A slow toothed belt comes up through a shelf and turns a switch. Fingers must be kept off the upper pulley.

Datum: the shelf's top and its inner end; x runs along the pulley's axis, y sideways from it, in mm.
- The pulley's axis is 52.8 above the shelf. The pulley is 79 across its flanges and lies from x = 18 to 51.
- The switch's bearing, 58 across, begins at x = 62.5, and its box at 69.5. From 99 above the shelf, the box's lid juts out to x = 66.5. The box reaches from y = -45 to 107, and its upright edges are rounded to a radius of 4.
- The switch's foot plate, 2 thick, covers the shelf from x = 51.5.
- M6 threads in the shelf at x = 20, y = ±58.
- A separate plate, to be welded in, closes the end at x = 0.
- The belt turns at 8 rpm. The part carries no load but a knock or a lean.
- It comes off from above for belt changes.
- 40 a year.

An arch follows the pulley with the least sheet: straight sides and a rolled top with an outside radius of 48 mm. Inside, that leaves 7 mm to the pulley's flanges. The arch is 65 mm long, so it covers the whole pulley and reaches 2.5 mm over the switch's bearing.

That length keeps fingers out at the switch's end. The bearing is much narrower than the arch, so an arch of 61 mm, which stops short of it, would leave a slot of 8.5 mm, and 9.7 mm at the box's corner, open to the switch's box, only 21 mm from the pulley's hub and flange, where ISO 13857 asks for 80 mm. At 65 mm the slot is 4.5 mm, and 6.1 mm at the box's corner, which needs 20 mm to the hub and has 23 mm, and the box's lid is still cleared by 1.5 mm.

It carries no load, so 1.52 mm DC01 sheet is enough, and this steel rolls and bends easily. One blank is cut by laser, its two feet are bent outward on the brake, and the top is rolled. At 40 a year this needs no press tool.

The feet run only from x = 0 to 41, which keeps them off the switch's foot plate. Beyond them, the sides end 3.5 mm above the shelf and pass over that plate. Each foot has one 6.6 mm hole, outside the arch, so two screws free the guard from above.

The model, in build123d:

```python
"""Belt guard."""

from build123d import *

CAM_Z = 388
CLEAR = {5: 5.5, 6: 6.6, 8: 9, 10: 11, 12: 13.5, 16: 17.5}
SHEET = 1.52
SHELF_Z = 440
BELT_CENTRES = 104.8
SWITCH_Z = CAM_Z + BELT_CENTRES
GUARD_R, GUARD_L, GUARD_TAB, GUARD_SCREW = 48, 65, (41, 20), (20, 58)  # its length keeps fingers out between the arch and the switch's box
DOWN = (Align.CENTER, Align.CENTER, Align.MAX)


def drilled(places, d, depth, lead=0.0):
    with Locations(*places):
        Cylinder(d / 2, depth, align=DOWN, mode=Mode.SUBTRACT)
        if lead:
            Cone(d / 2, d / 2 + lead, lead, align=DOWN, mode=Mode.SUBTRACT)


GUARD_UP, GUARD_BEND = SWITCH_Z - SHELF_Z, 2


def arch(r, low):
    with BuildSketch(Plane.YZ) as sketch:
        with Locations((0, GUARD_UP)):
            Circle(r)
        with Locations((0, low)):
            Rectangle(2 * r, GUARD_UP - low, align=(Align.CENTER, Align.MIN))
    return sketch.sketch


bend_z = GUARD_BEND + SHEET
with BuildPart() as part:
    extrude(arch(GUARD_R, bend_z), GUARD_L)
    extrude(arch(GUARD_R - SHEET, 0), GUARD_L, mode=Mode.SUBTRACT)
    with BuildSketch(Plane.YZ):
        with BuildLine():
            y, end = GUARD_R + GUARD_BEND, GUARD_R + GUARD_TAB[1]
            RadiusArc((GUARD_R - SHEET, bend_z), (y, 0), -bend_z)
            Polyline((y, 0), (end, 0), (end, SHEET), (y, SHEET))
            RadiusArc((y, SHEET), (GUARD_R, bend_z), GUARD_BEND)
            Line((GUARD_R, bend_z), (GUARD_R - SHEET, bend_z))
        make_face()
        mirror(about=Plane.YZ)
    extrude(amount=GUARD_TAB[0])
    drilled([(GUARD_SCREW[0], y * GUARD_SCREW[1], SHEET) for y in (-1, 1)], CLEAR[6], SHEET)

result = part.part
```
